In a remote camera head, this part carries the front of the tilting cradle and turns with the roll shaft. All positions are from the roll axis. The shaft has a 15 mm pilot and a flange with four M3 screws on a 23 mm circle. Two upright cheeks, 8 mm thick and centred 99 mm to each side, take M3 screws at heights 54 and 74 mm and a 3 mm pin at 64. A stop block takes M3 screws 63 mm to starboard, at 14 and 24 mm. An equipment shelf crosses to the rear, with its underside at 36 mm; its M3 screws sit at height 22, 40 mm to starboard and 34 to port. An M8×1 locking plunger sits 24 mm below the axis. The cradle swings through a space 71 mm to each side, above the shelf. Roll is 20° each way, with up to 11 N m, over a turntable 46 mm below and a platform 56 mm below that reaches 98 mm to each side. It works outdoors; five a year.

All the interfaces lie in one plane, so a U-shaped plate serves: 3 mm aluminium 6061-T6, laser cut, with threads and fits drilled afterwards, and anodised black.

The throat is 144 mm wide, which clears the cradle by 1 mm on each side, and its floor at 32 mm leaves 4 mm under the shelf. The uprights are 32 mm wide and reach to 80 mm, past the cheeks' upper screws.

The lower corners have an 85 mm radius. At 20° of roll they come down to 41 mm below the axis, 5 mm above the turntable; square corners would come down 65 mm and strike the platform.

At 11 N m each cheek pushes with 11 / 0.198 = 56 N. Beside the 19 mm hole, 43 mm inboard, that makes about 2 MPa, so eight lightening holes cost no useful strength.

The shaft's and shelf's screws go into M3 threads in the plate, and the plunger into an M8×1 thread. The cheeks' pins take up the position, which leaves their screws 3.4 mm clearance holes.

The part in build123d (millimetres):

```python
"""Front yoke."""

import math
from build123d import *

M3_CLEAR = 3.4
PLATE_T = 3
SHOULDER_D = 15
SLIP = 0.1
LOCK_D = 8
ROLL_LOCK = (0, -24)
YOKE_W = 208
YOKE_TOP = 80
YOKE_BOTTOM = -31
YOKE_R = 85
THROAT_W, THROAT_BOTTOM, THROAT_R = 144, 32, 14
YOKE_HOLES = [(84, 64, 16, 22), (80, 27, 17, 17), (56, -3, 19, 19), (31, -16, 13, 13)]  # x, height, width, length
ROLL_BOLT_R = 11.5
CHEEK_X = 95
CHEEK_T = 8
CHEEK_SCREWS, CHEEK_PIN = (54, 74), 64
SHELF_SCREWS = [(-40, 22), (34, 22)]
STOP_X = -63
STOP_SCREWS = (14, 24)


def ring(radius, count, start=0):
    return [(radius * math.cos(math.radians(start + 360 * k / count)), radius * math.sin(math.radians(start + 360 * k / count))) for k in range(count)]


def both_sides(points):
    return [(side * x, *rest) for side in (1, -1) for x, *rest in points]


ROLL_BOLTS = ring(ROLL_BOLT_R, 4, 45)
CHEEK_MID = CHEEK_X + CHEEK_T / 2
PIN_D = 3
PILOT_PLAY = 0.15  # of a cut hole round a shaft's pilot
PILOT_HOLE = SHOULDER_D + PILOT_PLAY
hub = PILOT_HOLE
stop_x = STOP_X
threads = [(3, ROLL_BOLTS + SHELF_SCREWS), (LOCK_D, [ROLL_LOCK])]

with BuildSketch() as throat:
    with Locations((0, THROAT_BOTTOM)):
        Rectangle(THROAT_W, YOKE_TOP, align=(Align.CENTER, Align.MIN))
    fillet(throat.vertices().group_by(Axis.Y)[0], THROAT_R)
with BuildPart() as plate:
    with BuildSketch() as outline:
        with Locations((0, YOKE_BOTTOM)):
            Rectangle(YOKE_W, YOKE_TOP - YOKE_BOTTOM, align=(Align.CENTER, Align.MIN))
        fillet(outline.vertices().group_by(Axis.Y)[0], YOKE_R)
        add(throat.sketch, mode=Mode.SUBTRACT)
        fillet(outline.vertices().group_by(Axis.Y)[-1], 3)
        for x, y, width, length in both_sides(YOKE_HOLES):
            with Locations((x, y)):
                SlotOverall(length, width, rotation=90, mode=Mode.SUBTRACT) if length > width else Circle(width / 2, mode=Mode.SUBTRACT)
    extrude(amount=PLATE_T)
    Hole(hub / 2)
    with Locations(*both_sides([(CHEEK_MID, y) for y in CHEEK_SCREWS]), *[(stop_x, y) for y in STOP_SCREWS]):
        Hole(M3_CLEAR / 2)
    with Locations(*both_sides([(CHEEK_MID, CHEEK_PIN)])):
        Hole((PIN_D + SLIP) / 2)
    for d, points in threads:
        with Locations(*points):
            Hole(d / 2)

result = plate.part
```
